A white marker light shines through a four-sided window in a robot's 1 mm steel shell, and the window needs a pane that hides the LEDs and spreads their light. From the window's upper left corner its others lie, in mm, at (81, 0), (88, -16) and (-18, -80), with 1.5 mm radii, and the sheet behind stays flat for 8 mm all round before it meets a weld or a fold. A 46 x 22 mm holder that keeps the LEDs 9 mm off will be glued to the back of the pane; the window on the robot's other side is its mirror image, the shell is wiped with disinfectant, and 24 panes are needed a year.

Opal acrylic spreads the light through its own thickness, so the pane can be a plain flat piece with no pattern or coating. I cut it by laser from 3 mm sheet, which is stiff enough to carry the LED holder on its back. Laser cutting leaves stress along the edge, and the alcohol in many disinfectants cracks stressed acrylic. So I have the cut panes annealed at 80 °C for at least two hours and cooled slowly before they are glued. That takes out the stress of cutting, but the glued joint can bring some back. I therefore ask the writer of the robot's cleaning instructions to allow only disinfectants free of alcohol.

It goes behind the steel, where no edge can be picked at or caught by a cloth. The outline follows the window 4.5 mm further out on every side. That gives a bonding strip all round and still leaves 3.5 mm to the nearest weld or fold, so the pane lies flat. Its corners are rounded by 2 mm, because a sharp corner in acrylic chips and starts cracks.

Both faces are the same, so a pane turned over fits the mirrored window. One drawing and one cutting file serve both sides.

The model, in CadQuery:

```python
"""Tail lens, seen from outside the shell. The origin is in the middle of the window, with x level and y rising; z = 0 is the back of the pane, z = 3 the face on the steel."""

import math
import cadquery as cq

WAIST_Z = 256
SIDE_X = 234
REAR_Y, BACK_Y = -278, -252
RIDGE_Z, BACK_Z = 398, 228
LIDAR_Z, SLOT_H = 340, 22
SILL_Z = LIDAR_Z - SLOT_H / 2
RIDGE = (189, REAR_Y, RIDGE_Z)
NOTCH = (SIDE_X, -162, 302)
BACK_CORNER = (139, BACK_Y, BACK_Z)
KNEE = (194, -225, 120)
SKIN = 1  # sheet thickness
WINDOW_INSET, LENS_INSET, LENS_T = 8, 3.5, 3
TAIL_LENS = ("tail", "sill side heel back")


def facing(point, normal):
    """A plane whose own x is level and whose own y rises."""
    level = cq.Vector(0, 0, 1).cross(cq.Vector(normal))
    return cq.Plane(point, level if level.Length > 1e-9 else (1, 0, 0), normal)


def through(a, b, c):
    """The plane through three corners, facing away from the middle of the body."""
    a, b, c = cq.Vector(a), cq.Vector(b), cq.Vector(c)
    normal = (b - a).cross(c - a).normalized()
    return facing(a, normal * math.copysign(1, normal.dot(a - cq.Vector(0, 0, WAIST_Z))))


FACETS = {
    "sill": facing((0, 0, SILL_Z), (0, 0, 1)),
    "side": facing((SIDE_X, 0, 0), (1, 0, 0)),
    "back": facing((0, BACK_Y, 0), (0, -1, 0)),
    "tail": through(RIDGE, BACK_CORNER, NOTCH),
    "heel": through(NOTCH, BACK_CORNER, KNEE),
}


def meet(*planes):
    """The point in which three planes meet."""
    (a, b, c), (p, q, r) = [w.zDir for w in planes], [w.zDir.dot(w.origin) for w in planes]
    return (b.cross(c) * p + c.cross(a) * q + a.cross(b) * r) * (1 / a.dot(b.cross(c)))


def facet(name, neighbours, gap):
    """The corners of the outer face of a facet, bounded by its neighbours in turn. It stops short of where the inner edges meet by the gap."""
    plane, ring = FACETS[name], neighbours.split()
    normal = plane.zDir
    sharp = [meet(plane, FACETS[ring[k - 1]], FACETS[ring[k]]) for k in range(len(ring))]
    sides = list(zip(sharp, sharp[1:] + sharp[:1]))
    sense = math.copysign(1, sum(a.cross(b).dot(normal) for a, b in sides))
    edges = []
    for (a, b), other in zip(sides, ring):
        inward, beside = normal.cross(b - a).normalized() * sense, FACETS[other].zDir
        mitre = SKIN * math.tan(normal.getAngle(beside) / 2) if inward.dot(beside) < 0 else 0
        edges.append(facing(a + inward * (gap + mitre), inward))
    return [meet(plane, edges[k - 1], edges[k]) for k in range(len(ring))]


# On the outside of the shell, in the middle of the light
window = cq.Face.makeFromWires(cq.Wire.makePolygon(facet(*TAIL_LENS, gap=WINDOW_INSET), close=True))
light_plane = facing(window.Center(), FACETS["tail"].zDir)

outline = [light_plane.toLocalCoords(corner) for corner in facet(*TAIL_LENS, gap=LENS_INSET)]
result = (
    cq.Workplane("XY")
    .polyline([(p.x, p.y) for p in outline])
    .close()
    .extrude(LENS_T)  # opal acrylic, annealed after laser cutting and before gluing
    .edges("|Z")
    .fillet(2)
)
```
